- A see-through guard door for a robot cabinet; 420 a year, hung left and right in equal style.
- Datum: hinge line at the door's mid-height, x toward the latch.
- Opening: post 1.5 mm behind the hinge line; the neighbouring door's half begins at x = 488.5; lintel 465.5 mm up. The deck is 680 mm down, and at least 200 mm above it stays open.
- Hinges: centred 324 mm above and below; each has two M5 screws 30 mm apart at x = 15.
- Pane: clear sheet 335 × 790 × 3 mm, taped behind the door, centred at x = 228.
- Stiffening tube: 30 wide, 15 deep, 917 long, welded upright inside at x = 414.
- Snap-in pull: needs a 30 × 104 mm cut-out at x = 448, mid-height.
- Lock tongue: on the top edge at x = 450, two M4 screws 22 mm apart, 11 mm behind the front. The lock holds 500 N.
- Hands touch the edges. Dry hall.

One door should serve both hands, so everything is symmetrical about mid-height, and the tongue's holes are in the top and bottom flanges alike. Turned over, a left door is a right door.

It is a pan of 1.52 mm DC01, laser-cut and folded, 485.5 × 925 mm. That leaves 3 mm to the post, the lintel and the next door. The flanges are 18 mm deep: the sheet and the 15 mm tube take 16.5, so the tube stays inside.

The window is 305 × 760 mm, which gives the pane's tape 15 mm all round. The latch stile then has 52 mm before the pull's cut-out, enough for the pane's lap and the tube side by side.

Hinge holes are 6.4 mm, for pressed-in M5 nuts, since the sheet is too thin to tap. The corners are relieved for folding. The window's front edge is broken by 0.3 mm, as fingers meet it; the pane covers the rear one. The flanges' free edges and the corner reliefs are broken by 0.3 mm too, on both sides of the flat blank: fingers close round them when the door stands open, and the laser leaves them sharp. Powder coating follows once the tube is welded in.

CAD program (FreeCAD, mm):

```python
"""Window door. The origin is the middle of its front face, 244.25 mm from the hinge line; x runs toward the latch, and z inward."""

import math
import FreeCAD as App
import Part
from FreeCAD import Vector

X, Y, Z = Vector(1, 0, 0), Vector(0, 1, 0), Vector(0, 0, 1)
SIDES = (-1, 1)
CLEAR = {3: 3.4, 4: 4.5, 5: 5.5, 6: 6.6, 8: 9.0, 12: 13.5}
EDGE_BREAK = 0.3  # on cut edges that a hand meets, where the piece isn't tumbled


def corners(x, y):
    return [(i * x, j * y) for i in SIDES for j in SIDES]


HALF = 590
TUBE = 100
INNER = HALF - TUBE
THIN = 1.52
GAP, RELIEF = 3, 1.5
DOOR_W, DOOR_H, DOOR_D = INNER - 1.5 * GAP, 925, 18
WINDOW_W, WINDOW_H, WINDOW_R, WINDOW_X = 305, 760, 22, -16
PULL_X = 204
PULL_CUT = (30, 104)
HINGE_Y = 324
HINGE_PITCH = 30
HINGE_REACH = 15
CLINCH_HOLE = {4: 5.4, 5: 6.4, 6: 8.7}
TONGUE_X = 206
TONGUE_DEEP = 11
TONGUE_PITCH = 22


def corner(before, p, after, r):
    """A corner as a list of one point, or rounded to its radius as the three points of an arc."""
    if not r:
        return [p]
    u, v = (before - p).normalize(), (after - p).normalize()
    half = math.acos(u.dot(v)) / 2
    return [p + u * (r / math.tan(half)), p + (u + v).normalize() * (r / math.sin(half) - r), p + v * (r / math.tan(half))]


def outline(points, right=X, up=Y):
    """A face through (x, y) or (x, y, corner radius) points, with x along right and y along up."""
    places = [right * p[0] + up * p[1] for p in points]
    radii = [p[2] if len(p) > 2 else 0 for p in points]
    count = len(points)
    turns = [corner(places[k - 1], places[k], places[(k + 1) % count], radii[k]) for k in range(count)]
    edges = []
    for turn, following in zip(turns, turns[1:] + turns[:1]):
        if len(turn) == 3:
            edges.append(Part.Arc(*turn).toShape())
        edges.append(Part.LineSegment(turn[-1], following[0]).toShape())
    return Part.Face(Part.Wire(edges))


def rounded(width, height, radius, at=(0, 0)):
    return outline([(at[0] + x * width / 2, at[1] + y * height / 2, radius) for x, y in ((1, 1), (-1, 1), (-1, -1), (1, -1))])


def fold(width, height, depth):
    """A sheet with its outer face on z = 0 and four flanges folded up at a radius of one thickness; the corners are relieved."""
    t = THIN
    sheets = []
    for span, run, across, along in ((width, height, X, Y), (height, width, Y, X)):
        a, reach = span / 2, run / 2 - 2 * t - RELIEF
        profile = outline([(-a, depth), (-a, 0, 2 * t), (a, 0, 2 * t), (a, depth), (a - t, depth), (a - t, t, t), (t - a, t, t), (t - a, depth)], across, Z)
        sheets.append(profile.translated(along * -reach).extrude(along * (2 * reach)))
    return sheets[0].fuse(sheets[1]).removeSplitter()


def hinge_holes(width, reach, spread):
    return [(-width / 2 - GAP / 2 + reach, i * spread + j * HINGE_PITCH / 2) for i, j in corners(1, 1)]


TONGUE_HOLES = [(Vector(TONGUE_X + i * TONGUE_PITCH / 2, j * DOOR_H / 2, TONGUE_DEEP), Y * -j) for i, j in corners(1, 1)]  # in both flanges, for either hand


def window_pan():
    cutters = [
        rounded(WINDOW_W, WINDOW_H, WINDOW_R, (WINDOW_X, 0)).extrude(Z * THIN),
        rounded(*PULL_CUT, 1, (PULL_X, 0)).extrude(Z * THIN),
    ]
    cutters += [Part.makeCylinder(CLINCH_HOLE[5] / 2, THIN, Vector(x, y, 0)) for x, y in hinge_holes(DOOR_W, HINGE_REACH, HINGE_Y)]
    cutters += [Part.makeCylinder(CLEAR[4] / 2, THIN, at, along) for at, along in TONGUE_HOLES]
    return fold(DOOR_W, DOOR_H, DOOR_D).cut(cutters)


part = window_pan()
window = [
    e for e in part.Edges
    if abs(e.BoundBox.ZMax) < 1e-3
    and abs(e.CenterOfMass.x - WINDOW_X) < WINDOW_W / 2 + 0.01
    and abs(e.CenterOfMass.y) < WINDOW_H / 2 + 0.01
]
part = part.makeChamfer(EDGE_BREAK, window)  # round the window; the pane covers its inner edge

x, y = [size / 2 - 2 * THIN - RELIEF for size in (DOOR_W, DOOR_H)]  # the corner reliefs' cut faces
cut = []
for f in part.Faces:
    c = f.CenterOfMass
    if min(abs(abs(c.x) - x), abs(abs(c.y) - y), abs(c.z - DOOR_D)) < 1e-5:
        cut.append(f)
free = [e for e in part.Edges if sum(any(e.isSame(other) for other in f.Edges) for f in cut) == 1]
part = part.makeChamfer(EDGE_BREAK, free)  # both sides of the flanges' free edges and of the reliefs

result = part
Part.show(result)
```
